One endless roller chain steers all four wheels of a slope mower, and ten idler sprockets lead it round the frame. Please design the fixed journal on which each idler runs.

Datum is the top face of the frame plate. The plate is 8 mm thick, has a 15 mm hole under each idler, and is free underneath. The idler comes with a 17 x 40 x 12 ball bearing, whose middle must stand 18 mm above the datum. Only its inner ring, up to 24 mm across, may be touched.

At the steering motor's peak the chain pulls 4.5 kN. The sharpest bend, 74° round an idler, turns that into 5.4 kN sideways on the bearing. The place is wet and gets washed. We need 3,000 a year.

The load is a sideways pull 18 mm above a plate, so I separate two jobs: a pilot takes the force, and a wide foot takes the tipping. An M10 bolt through a 10.2 mm bore clamps everything.

The pilot is 14.95 mm across and 7.5 mm long, half a millimetre short of the plate's underside, so that the lower washer bears on the plate. The foot is 30 mm wide. The pilot pushes back at its middle, nearly 4 mm below the datum, so tipping is 5.4 kN × 22 mm = 119 N·m, and 7.9 kN of clamping on the foot's 15 mm radius holds that, well within an M10 bolt.

Above the foot the sleeve tapers to 23 mm, which touches only the inner ring. The journal is 16.97 mm and also ends 0.5 mm short, so the upper washer grips the ring. At its root, 5.4 kN × 6 mm gives about 78 MPa.

All of it is round, so it is turned from free-cutting bar and zinc-plated.

The model, in build123d:

```python
"""Guide sleeve. Its pilot takes the chain's pull into the plate, and its bolt keeps its foot down."""

import math
from build123d import *

BEARINGS = {6003: (17, 35, 10), 6006: (30, 55, 13), 6203: (17, 40, 12), 6204: (20, 47, 14), 6205: (25, 52, 15), 6206: (30, 62, 16), 6903: (17, 30, 7)}
KEYS = {16: (5, 5, 3), 17: (5, 5, 3), 20: (6, 6, 3.5), 25: (8, 7, 4), 25.4: (6.35, 6.35, 3.6)}  # DIN 6885 and 1/4 inch: width, height, depth in the shaft
FRAME_PLATE_T = 8
STEER_RISE = 18
GUIDE_PILOT_D, GUIDE_FOOT_D = 15, 30


def sin(angle):
    return math.sin(math.radians(angle))


def tan(angle):
    return math.tan(math.radians(angle))


def bent_path(points, radii, closed=False):
    """Lines through the points, each corner rounded to its radius."""
    points, runs = [Vector(p) for p in points], []
    for k, (p, r) in enumerate(zip(points, radii)):
        if not r:
            runs.append((p, None, p))
            continue
        a, b = (points[k - 1] - p).normalized(), (points[(k + 1) % len(points)] - p).normalized()
        half = a.get_angle(b) / 2
        runs.append((p + a * (r / tan(half)), p + (a + b).normalized() * (r / sin(half) - r), p + b * (r / tan(half))))
    edges = []
    for k, (start, middle, end) in enumerate(runs):
        if middle is not None:
            edges.append(Edge.make_three_point_arc(start, middle, end))
        after = runs[(k + 1) % len(runs)][0]
        if (closed or k < len(runs) - 1) and (after - end).length > 1e-6:
            edges.append(Edge.make_line(end, after))
    return Wire(edges)


def outline(points, plane=Plane.XY):
    """A face through (x, y) or (x, y, corner radius)."""
    area = sum(a[0] * b[1] - a[1] * b[0] for a, b in zip(points, [*points[1:], points[0]]))
    points = list(points) if area > 0 else list(reversed(points))
    return plane * Face(bent_path([p[:2] for p in points], [p[2] if len(p) > 2 else 0 for p in points], closed=True))


def corners_of(profile):
    """(r, z) corners of a turned profile, which lists (diameter, z) or (diameter, z, chamfer)."""
    points, out = [Vector(p[0] / 2, p[1]) for p in profile], []
    for k, (p, row) in enumerate(zip(points, profile)):
        sides = (points[k - 1], points[(k + 1) % len(points)])
        out += [p + (q - p).normalized() * row[2] for q in sides] if len(row) > 2 else [p]
    return [(p.X, p.Y) for p in out]


def half_section(profile):
    return outline(corners_of(profile), Plane.XZ)


def keyway_to(d):
    return d / 2 - KEYS[d][2] + KEYS[d][1] + 0.3


def keyway(d, twin=False):
    """The keyway through a hub along z, on its +x side; a twin has a second one opposite."""
    back = keyway_to(d) if twin else 0
    return Solid.make_box(keyway_to(d) + back, KEYS[d][0] + 0.02, 400, Plane((-back, -KEYS[d][0] / 2 - 0.01, -200)))


GUIDE_BORE, _, GUIDE_W = BEARINGS[6203]
GUIDE_FOOT, GUIDE_SEAT = STEER_RISE - GUIDE_W / 2, STEER_RISE + GUIDE_W / 2
GUIDE_SLEEVE = [(10.2, 0.5 - FRAME_PLATE_T), (GUIDE_PILOT_D - 0.05, 0.5 - FRAME_PLATE_T, 0.5), (GUIDE_PILOT_D - 0.05, 0), (GUIDE_FOOT_D, 0, 0.3), (GUIDE_FOOT_D, 4), (23, GUIDE_FOOT),
                (GUIDE_BORE - 0.03, GUIDE_FOOT), (GUIDE_BORE - 0.03, GUIDE_SEAT - 0.5, 0.5), (10.2, GUIDE_SEAT - 0.5)]
profile = GUIDE_SLEEVE
keyed = None
twin = False

with BuildPart() as part:
    revolve(half_section(profile), Axis.Z)
    if keyed:
        add(keyway(keyed, twin), mode=Mode.SUBTRACT)

result = part.part
```
